Please design the piece that carries a gearmotor on the end of a hollow square block. We need four a year.

Take the motor's face as datum. The motor has a 24 mm pilot, 3 mm high, four M4 threads on a 34 mm circle at 45°, a 50 mm case and a 12 mm shaft. The block's end face lies 8 mm ahead of the datum. It is 56 mm square, with a 53 mm bore and four M4 threads on a 45 mm square.

A coupling hub of 32 mm diameter turns on the motor's shaft, from 5 to 18 mm ahead of the datum. Its clamp screw, 11.5 mm ahead, is tightened from the side with a 3 mm hexagon key while motor and flange are still on the bench.

The motor weighs 0.9 kg and overhangs by 139 mm. Torque reaches 16 N m when the robot lands. The place is dry and indoors.

The motor has to be concentric with the block, and the coupling runs very close to its face. I mill the flange from 6061, 56 mm square and 8 mm thick, with the spigot and the pilot's bore cut in one set-up so that they share an axis.

A 50 mm recess leaves a 4 mm web against the motor. The hub ends 1 mm from that web and overlaps the motor's screws, so these are countersunk into it. At 16 N m each carries 16 / 0.017 / 4 = 235 N, which is little for an M4.

The four corner screws go in from the motor's side. Their 7.5 mm counterbores start 28 mm from the axis, clear of the 25 mm radius of the case.

The 52.9 mm spigot is only 1.5 mm long. It ends 9.5 mm ahead of the motor's face, so the key passes over it to the clamp screw at 11.5 mm.

The model, in CadQuery:

```python
"""Motor flange. z = 0 is its face on the block's end; the motor's face is at z = -8, and z points ahead, into the block."""

import cadquery as cq

CLEAR = {3: 3.2, 4: 4.3, 5: 5.3, 6: 6.4}
LEAD_IN = 0.3
BLOCK = 56
BLOCK_ROOM_D = 53
FLANGE_T = 8
FLANGE_SPIGOT_L = 1.5  # a hexagon key passes over it to the coupling's clamp screw
FLANGE_RECESS_D = 50
FLANGE_WEB = 4
FLANGE_SCREW = 22.5
FLANGE_COUNTERBORE = (7.5, 4.3)
MOTOR_PILOT = (24, 3)
MOTOR_PCD = 34
SINK_D = 9.2  # for ISO 10642 M4

FLANGE_SPIGOT_D = BLOCK_ROOM_D - 0.1
FLANGE_BORE = MOTOR_PILOT[0] + 0.1

flange = (
    cq.Workplane("XY", origin=(0, 0, -FLANGE_T))
    .box(BLOCK, BLOCK, FLANGE_T, centered=(True, True, False))
    .faces(">Z").workplane()
    .circle(FLANGE_SPIGOT_D / 2).extrude(FLANGE_SPIGOT_L)
    .faces(">Z").workplane()
    .hole(FLANGE_RECESS_D, FLANGE_SPIGOT_L + FLANGE_T - FLANGE_WEB)
    .faces("<Z").workplane()
    .hole(FLANGE_BORE)
    .faces("<Z").edges("%CIRCLE").chamfer(LEAD_IN)
)

# motor screws, sunk into the web from the recess
flange = (
    flange.copyWorkplane(cq.Workplane("XY", origin=(0, 0, FLANGE_WEB - FLANGE_T)))
    .polarArray(MOTOR_PCD / 2, 45, 360, 4)
    .cskHole(CLEAR[4], SINK_D, 90)
)

# flange screws, counterbored from the motor's face
flange = (
    flange.faces("<Z").workplane(origin=(0, 0, 0))
    .rarray(2 * FLANGE_SCREW, 2 * FLANGE_SCREW, 2, 2)
    .cboreHole(CLEAR[4], *FLANGE_COUNTERBORE)
)

result = flange
```
